- Carries a tilting dosing head, about 15 kg, whose centre of mass lies some 85 mm in front of this part's face.
- Datum: top of the carrying plate below the tilt axis; z up, y along the chamber wall, x = 0 at the back of that wall and positive into the chamber.
- Tilt joint: axis at z = 451.5 mm. Body 70 mm, flange 90 mm against x = 0, six M4 screws on an 80 mm circle, first at 30°. The body runs through to x = -91.
- Plate: M8 screws come up 19 mm at y = -100, 0 and 100, x = -10. The plate ends at x = -23.5.
- A robot pushes syringes into the head and pulls them out, with up to 50 N along x. Tilt torque peaks at 34 N m.
- Room: z up to 539; y from -180 to 160 at the foot, and up to 118 above z = 229.
- Dry side of a clean chamber; 60 a year.

The part is a short mast that must stay square to its foot. I rout it from 20 mm 6061 plate, which fits over the carrying plate's edge and gives the M8 threads 6 mm of metal on either side.

The outline tapers from 260 mm at the foot to 150 mm at the top, 526.5 mm up, inside the room allowed. A 70.04 mm bore centres the joint, and M4 threads 10 mm deep hold it. The foot has three M8 threads, 22 mm deep.

A window takes out 1.6 kg and leaves two legs of about 53 mm. Bending towards the chamber is the worst case. The head's weight gives about 14 N m and the robot's pull up to 19 N m at the window's foot. Over 2 x 53 x 20² / 6 = 7,100 mm³ that is 5 N/mm².

Stiffness matters more: 50 N moves the head about 0.3 mm. The constant lean from weight, also about 0.3 mm, can be calibrated out. Anodising protects the surface.

CAD program (build123d, mm):

```python
"""Left upright, drawn lying down with its chamber face up: x is the brief's y + 500, y is its z + 598.5, and z is its x."""

import math
from types import SimpleNamespace as Sizes
from build123d import *

PITCH = {2: 0.4, 2.5: 0.45, 3: 0.5, 4: 0.7, 5: 0.8, 6: 1, 8: 1.25, 10: 1.5, 12: 1.75}
HEAD = {2: 3.8, 2.5: 4.5, 3: 5.5, 4: 7, 5: 8.5, 6: 10, 8: 13, 10: 16}  # ISO 4762
BALL_BEARINGS = {"6801": (12, 21, 5, 14.9), "6804": (20, 32, 7, 23.8), "6805": (25, 37, 7, 28.8), "6001": (12, 28, 8, 17.1)}  # bore, outside, width, inner ring
SLIP = 0.04


def circle_of(pcd, count, start=0):
    return [(pcd / 2 * math.cos(a), pcd / 2 * math.sin(a)) for a in (math.radians(start + 360 * k / count) for k in range(count))]


FRONTWARD = (0, -1, 0)
SHEET = 1.5
LOW_SEAM = 570
TUBE = 40
MID_Z = LOW_SEAM - SHEET - TUBE / 2
PLATE_T = 30
UPRIGHT_T = 20
PLATE_Z = MID_Z + TUBE / 2
PLATE_TOP = PLATE_Z + PLATE_T
LINER_X = 590
HEAD_AT = (500, 1050)
RIM = 4
BRAKE_FLAT = 0.6


def cartridge_sizes(**given):
    """A joint cartridge along z, with its output face on z = 0: reducer, shield, motor can, brake, drive."""
    s = Sizes(**given)
    s.shaft_d, s.seat_d, s.width, _ = BALL_BEARINGS[s.bearing]
    s.seat = -RIM - s.flange_t
    s.can_face = -s.length - s.width - 2
    s.stator_back = s.can_face - 3 - s.stator_l
    s.can_floor = s.stator_back - 6
    s.can_back = s.can_floor - s.width - 2
    s.brake_back = s.can_back - s.brake_t
    s.board = s.brake_back - 6
    s.tail = s.board - 6
    s.can_d, s.can_pcd, s.brake_pcd = s.stator_d + 5, s.body_d - HEAD[s.small] - 1, s.stator_d - 8
    s.recess_d, s.rim_d, s.sleeve_d = s.flange_d + 10, s.flange_d + 20, s.bore - 1
    s.mounts, s.outputs = circle_of(s.pcd, 6, 30), circle_of(s.out_pcd, s.out_count, 45)
    s.lead_z, s.end_d, s.encoder = s.stator_back - 3, s.shaft_d - 2 * BRAKE_FLAT, s.board + 4.5
    s.can_screws, s.brake_screws = circle_of(s.can_pcd, 4, 45), circle_of(s.brake_pcd, 3, 60)
    return s


MEDIUM = cartridge_sizes(size=20, flange_d=90, flange_t=10, body_d=70, length=32, pcd=80, screw=4, out_d=56, out_pcd=40, out_screw=5, out_count=6,
                         bearing="6804", bore=16, stator_d=50, stator_l=22, rotor_d=31, hub_d=23, brake_t=12, small=3, lead_d=2, socket=12)  # motor leads of 1.5 mm2
DOWN = (Align.CENTER, Align.CENTER, Align.MAX)
CUT = Mode.SUBTRACT


def top(z):
    return Pos(0, 0, z)


def facing(way, at):
    """A face through at that looks along way."""
    return Location(Plane(at, z_dir=way))


def holes(face, points, d, depth):
    with Locations(*[face * Pos(*p) for p in points]):
        Cylinder(d / 2, depth, align=DOWN, mode=CUT)


def cross_holes(way, points, d, depth, tap=False):
    """Holes from the given points in space, into a face that looks along way."""
    with Locations(*[facing(way, p) for p in points]):
        Cylinder(d / 2, depth, align=DOWN, mode=CUT)
        if tap:
            Cylinder((d - PITCH[d]) / 2, depth + 2 * PITCH[d], align=DOWN, mode=CUT)


def tapped(face, points, size, depth):
    """Blind threads, with the core hole running on."""
    holes(face, points, size, depth)
    holes(face, points, size - PITCH[size], depth + 2 * PITCH[size])


def outline(points):
    """A sketch through corners (x, y) or (x, y, radius)."""
    area = sum(a[0] * b[1] - b[0] * a[1] for a, b in zip(points, [*points[1:], points[0]]))
    with BuildSketch() as sketch:
        Polygon(*[p[:2] for p in (points if area > 0 else points[::-1])], align=None)
        for x, y, radius in (p for p in points if len(p) > 2 and p[2]):
            fillet(sketch.vertices().sort_by_distance((x, y, 0))[0], radius)
    return sketch.sketch


def prism(points, z0, z1, mode=Mode.ADD, on=Plane.XY):
    extrude(on.offset(z0) * outline(points), z1 - z0, dir=on.z_dir, mode=mode)


LEFT_UPRIGHT_X = -LINER_X - SHEET
LEFT_UPRIGHT_SCREWS = [(LEFT_UPRIGHT_X - UPRIGHT_T / 2, HEAD_AT[0] + y) for y in (-100, 0, 100)]

with BuildPart() as upright:
    y, z = HEAD_AT
    prism([(y - 130, PLATE_TOP), (y + 130, PLATE_TOP), (y + 75, z + 75, 40), (y - 75, z + 75, 40)], -UPRIGHT_T, 0)
    prism([(y - 70, PLATE_TOP + 70, 20), (y + 70, PLATE_TOP + 70, 20), (y + 40, z - 110, 20), (y - 40, z - 110, 20)], -UPRIGHT_T, 0, CUT)
    holes(top(0), [HEAD_AT], MEDIUM.body_d + SLIP, UPRIGHT_T)
    tapped(Pos(*HEAD_AT), MEDIUM.mounts, MEDIUM.screw, 10)
    cross_holes(FRONTWARD, [(y, PLATE_TOP, -UPRIGHT_T / 2) for _, y in LEFT_UPRIGHT_SCREWS], 8, 22, tap=True)

result = upright.part
```
